Please design the pin that locks a robot joint when power fails. It drops between the spokes of a star on the motor's shaft, which may be turning at 3,600 rpm.

Take z = 0 at the lower face of the slot through which the spokes run. The slot is 3 mm high and the spokes fill z = 0.5 to 2.5. A steel guide with a 5 mm bore holds the pin above and below the slot. Lifted, the pin's tip must stand at z = 3.5; dropped, 5 mm lower, at z = -1.5. Its top then lies at z = 10, level with the upper end of that bore, where the 6 mm plunger that lifts it comes to rest. The plunger ends in an M3 stud, 4 mm long.

A spoke strikes with up to 174 N, and must not be able to push the pin back up. Quantity: 1,800 a year.

The positions give the length: from z = -1.5 to 10 is 11.5 mm. Dropped, the pin bridges the slot and is held on both sides, so it works in double shear. With 19.3 mm² of section, 174 N gives 4.5 MPa.

Strength is therefore no concern, but battered edges are. I turn the pin from O1 tool steel, harden it and grind it to 4.96 mm, which leaves 0.04 mm of play in the guide.

The tip is square, with its edge broken by only 0.1 mm. A cone or a large chamfer would enter the gap more easily, but a spoke could ride up it and lift the pin.

The top is tapped M3, 5 mm deep, so the 4 mm stud doesn't bottom. The thread is cut before hardening.

The model, in build123d:

```python
"""Brake pin. Here z = 0 is its tip, which lies 1.5 mm below the slot's lower face when dropped."""

import math
from build123d import *

FIT = 0.04  # play in the guide's bore, taken off the pin
PITCH = {2: 0.4, 2.5: 0.45, 3: 0.5, 4: 0.7, 5: 0.8, 6: 1, 8: 1.25}
PIN_D = 5
PIN_L = 11.5
PIN_EDGE = 0.1
PIN_SCREW = (3, 4)
PIN_THREAD = 5


def chamfered(points):
    """The corners of a half section (r, z); a third number breaks that corner."""
    corners = []
    for k, (r, z, *c) in enumerate(points):
        if not c:
            corners.append((r, z))
            continue
        for r1, z1, *_ in (points[k - 1], points[(k + 1) % len(points)]):
            share = c[0] / math.hypot(r1 - r, z1 - z)
            corners.append((r + (r1 - r) * share, z + (z1 - z) * share))
    return corners


def half_section(points, rounds=()):
    """A sketch to revolve about z; rounds are (r, z, radius)."""
    with BuildSketch(Plane.XZ) as sketch:
        with BuildLine():
            Polyline(chamfered(points), close=True)
        make_face()
        for r, z, radius in rounds:
            fillet(sketch.vertices().sort_by_distance((r, z))[0], radius)
    return sketch.sketch


def drill_depth(d, depth):
    return depth + 3 * PITCH[d]


def blind_hole(d, depth, pilot_d, pilot_deep):
    """A tapped or reamed hole, with the drilled end under it."""
    point = pilot_d / 2 / math.tan(math.radians(59))
    with BuildPart() as hole:
        revolve(half_section([(0, 0), (d / 2, 0), (d / 2, -depth), (pilot_d / 2, -depth), (pilot_d / 2, -pilot_deep), (0, -pilot_deep - point)]), Axis.Z)
    return hole.part


def tap(places, d, depth):
    hole = blind_hole(d, depth, d - PITCH[d], drill_depth(d, depth))
    with Locations(*places):
        add(hole, mode=Mode.SUBTRACT)


def brake_pin_section(stock=0):
    """The tip is square, so that no spoke can cam it out."""
    r = (PIN_D - FIT) / 2 + stock
    return [(0, 0), (r, 0, PIN_EDGE + stock), (r, PIN_L, PIN_EDGE + stock), (0, PIN_L)]


with BuildPart() as pin:
    revolve(half_section(brake_pin_section()), Axis.Z)
    tap([Pos(0, 0, PIN_L)], PIN_SCREW[0], PIN_THREAD)

result = pin.part
```
